Design the box that forms the head of a small walking robot, open at the back and behind its face. Taking x and z from the head's middle and y rearward from the hip axis, its front rim enters a face frame's 174.4 × 130.4 mm socket, its corners bevelled by 4.5 mm, as far as y −60, held by eight 2.9 mm tapping screws at x ±12 and ±62, z ±58.5, and must stay out of a 144 × 99 mm view; a floor 160 mm wide and 2.6 mm thick closes the bottom flush, with M3 screws from below at x ±75.5, y −48 and 44; a rear cover meets it at y 57 with M3 screws at x ±80.5, z 0 and ±57.5; and a rocker switch snaps into a 13.1 × 19.4 mm opening in a 1.8 mm panel in the roof at y −5. Each side carries a 57 mm ear on two tapping screws at y −6 and 4, z 0, by which someone may lift the robot with 35 N, 23 mm out; 2 shells a year.

The rocker's barbs need a 1.8 mm panel, so I make all the box's walls 1.8 mm, in PLA. It prints standing on its 2 mm front flange with the open back up. The flange opening is 147 × 102 mm, 1.5 mm outside the view on every side, so its edge stays hidden.

Screws need more depth than the wall has, so lugs stand inside it. Those away from the flange grow out of the wall at 45° and print without support. The floor and rear-cover lugs take brass inserts in holes 7.5 mm deep, because those screws come out for service.

Behind each ear the wall thickens to 7.8 mm. A 35 N lift at the ear's tip levers about its edge: 35 × 23 ÷ 28.5 = 28 N, or 14 N on each tapping screw.

CAD program (CadQuery, mm):

```python
"""Head shell."""

import math
import cadquery as cq

WALL, PLAY, LEAD_IN = 2, 0.2, 0.5
PILOT_D = 2.3
PILOT_DEPTH = 9
PILOT_LEAD_IN = 0.3
CLEAR_D = 3.4
BOSS_D = 7
INSERT_D = 4
INSERT_DEPTH = 7.5
HEAD_W, HEAD_H, HEAD_FRONT, HEAD_BACK, HEAD_CHAMFER = 174, 130, -60, 57, 4.5
HEAD_WALL = 1.8
HEAD_SEAM_Z = -44.5
VIEW_W = 144
VIEW_H = 99
SEAM = 0.4
WINDOW_R = 2
FACE_SCREWS = [(x, z) for x in (-62, -12, 12, 62) for z in (-58.5, 58.5)]
FLANGE_Y = HEAD_FRONT + WALL
FLOOR_W, FLOOR_T = 160, 2.6
FLOOR_Z = -HEAD_H / 2 + FLOOR_T
LUG_X, LUG_H, LUG_L, REAR_LUG, EAR_LUG = 71.5, 10, 17, (9, 11), (6, 10)
FLOOR_SCREWS = [(x, y) for x in (-75.5, 75.5) for y in (-48, 44)]
REAR_SCREWS_IN_SHELL = [(x, z) for x in (-80.5, 80.5) for z in (-57.5, 0, 57.5)]
EAR_Y = -1
EAR_SCREW_Y = 5
SWITCH_Y = -5  # in the roof, over the centre of mass: a finger presses the robot onto its feet
SWITCH_HOLE = (19.4, 13.1)


def side(x):
    """Coordinates (y, z); extrudes toward +x."""
    return cq.Workplane("YZ", origin=(x, 0, 0))


def front(y):
    """Coordinates (x, z); extrudes toward -y."""
    return cq.Workplane("XZ", origin=(0, y, 0))


def level(z):
    """Coordinates (x, y); extrudes upward."""
    return cq.Workplane("XY", origin=(0, 0, z))


def span(plane, u0, u1, v0, v1):
    return plane.polyline([(u0, v0), (u1, v0), (u1, v1), (u0, v1)]).close()


def pilots(plane, at, depth, d=PILOT_D):
    """Pilot holes for tapping screws or inserts, with their lead-in on the plane."""
    r, lead_in = d / 2, math.copysign(PILOT_LEAD_IN, depth)
    hole = (
        cq.Workplane("XZ")
        .polyline([(0, 0), (r + PILOT_LEAD_IN, 0), (r, lead_in), (r, depth), (0, depth)])
        .close()
        .revolve(360, (0, 0, 0), (0, 1, 0))
        .solids()
        .val()
    )
    return plane.pushPoints(at).eachpoint(lambda loc: hole.moved(loc), True)


def crease(plane, u, v):
    """Section of a fine V-groove along a face at (u, v)."""
    return plane.polyline([(u - SEAM, v), (u, v - SEAM), (u + SEAM, v), (u, v + SEAM)]).close()


def head_section(y):
    w, h, c = HEAD_W / 2, HEAD_H / 2, HEAD_CHAMFER
    return front(y).polyline([(w - c, -h), (w, c - h), (w, h - c), (w - c, h), (c - w, h), (-w, h - c), (-w, c - h), (c - w, -h)]).close()


inner_x, inner_z = HEAD_W / 2 - HEAD_WALL, HEAD_H / 2 - HEAD_WALL


def lug(plane, s, width, y, length):
    """Runs forward from y, and out into the wall at 45 degrees so that it prints without support."""
    return plane.polyline(
        [(s * inner_x, y), (s * (inner_x - width), y), (s * (inner_x - width), y - length), (s * inner_x, y - length - width)]
    ).close()


head = head_section(HEAD_BACK).extrude(HEAD_BACK - HEAD_FRONT)
cavity = head_section(HEAD_BACK).offset2D(-HEAD_WALL, "intersection").extrude(HEAD_BACK - FLANGE_Y)
window = front(FLANGE_Y).rect(VIEW_W + 3, VIEW_H + 3).extrude(WALL).edges("|Y").fillet(WINDOW_R)
shell = head.cut(cavity).cut(window)

# lugs for the floor and the rear cover, and pads behind the ears
for s in (-1, 1):
    shell = shell.union(lug(level(FLOOR_Z), s, inner_x - LUG_X, HEAD_BACK, LUG_L).extrude(LUG_H))
    shell = shell.union(span(level(FLOOR_Z), s * LUG_X, s * inner_x, FLANGE_Y, FLANGE_Y + LUG_L).extrude(LUG_H))
    for z in (inner_z, LUG_H / 2):
        shell = shell.union(lug(level(z), s, REAR_LUG[0], HEAD_BACK, REAR_LUG[1]).extrude(-LUG_H))
    shell = shell.union(
        lug(level(0), s, EAR_LUG[0], EAR_Y + EAR_LUG[1], 2 * EAR_LUG[1]).extrude(BOSS_D / 2 + LEAD_IN, both=True)
    )
shell = shell.intersect(head)
for s in (-1, 1):
    shell = shell.cut(crease(front(HEAD_BACK), s * HEAD_W / 2, HEAD_SEAM_Z).extrude(HEAD_BACK - HEAD_FRONT))

# openings for the stop switch and the floor, and holes for inserts and screws
shell = (
    shell.cut(level(HEAD_H / 2).center(0, SWITCH_Y).rect(*SWITCH_HOLE[::-1]).extrude(-HEAD_WALL))
    .cut(span(level(FLOOR_Z), -FLOOR_W / 2 - PLAY, FLOOR_W / 2 + PLAY, FLANGE_Y, HEAD_BACK).extrude(-FLOOR_T))
    .cut(pilots(level(FLOOR_Z), FLOOR_SCREWS, INSERT_DEPTH, INSERT_D))
    .cut(pilots(front(HEAD_BACK), REAR_SCREWS_IN_SHELL, INSERT_DEPTH, INSERT_D))
    .cut(front(FLANGE_Y).pushPoints(FACE_SCREWS).circle(CLEAR_D / 2).extrude(WALL))
)
for s in (-1, 1):
    shell = shell.cut(pilots(side(s * HEAD_W / 2), [(EAR_Y - EAR_SCREW_Y, 0), (EAR_Y + EAR_SCREW_Y, 0)], -s * PILOT_DEPTH))

result = shell
```
